The front of our measuring table needs a name plate. This job is the blank only; the lettering, 110 x 18 mm, is added later.

The plate goes on the table's front wall, with its middle 171 mm from the wall's left end. The wall is painted steel, flat and 51 mm high. It lies 3 mm behind the edges of the table's upper and lower faces. Trolleys are pushed up against those edges, so the plate must stay behind them. Nothing may pierce the wall, because the core behind it is closed.

Alcohol runs down here when the table is wiped. There is no load but a cleaning cloth, which mustn't catch on the corners. Twelve a year.

The plate has to show a name and survive trolleys and alcohol. It is 1 mm thick, so in the 3 mm recess it stays 2 mm behind the table's edges, where a trolley can't scrape it off.

At 124 x 25 mm it leaves 7 mm beside the lettering and 3.5 mm above and below. On the 51 mm wall, 13 mm stay free over and under it. The corners have a 2 mm radius, so that a cloth slides past.

It has no holes: it is bonded on, which leaves the wall whole. Aluminium 5052 is laser-cut to the outline, with no tool to pay for at 12 a year. Black anodising stands up to alcohol and is part of the surface, so it can't peel as paint might.

The model, in CadQuery:

```python
"""Badge."""

import cadquery as cq

BADGE_W = 124
BADGE_H = 25
BADGE_T = 1

# A rectangle with round corners, extruded from the plane.
result = (
    cq.Workplane("XY")
    .box(BADGE_W, BADGE_H, BADGE_T, centered=(True, True, False))
    .edges("|Z")
    .fillet(2)
)
```
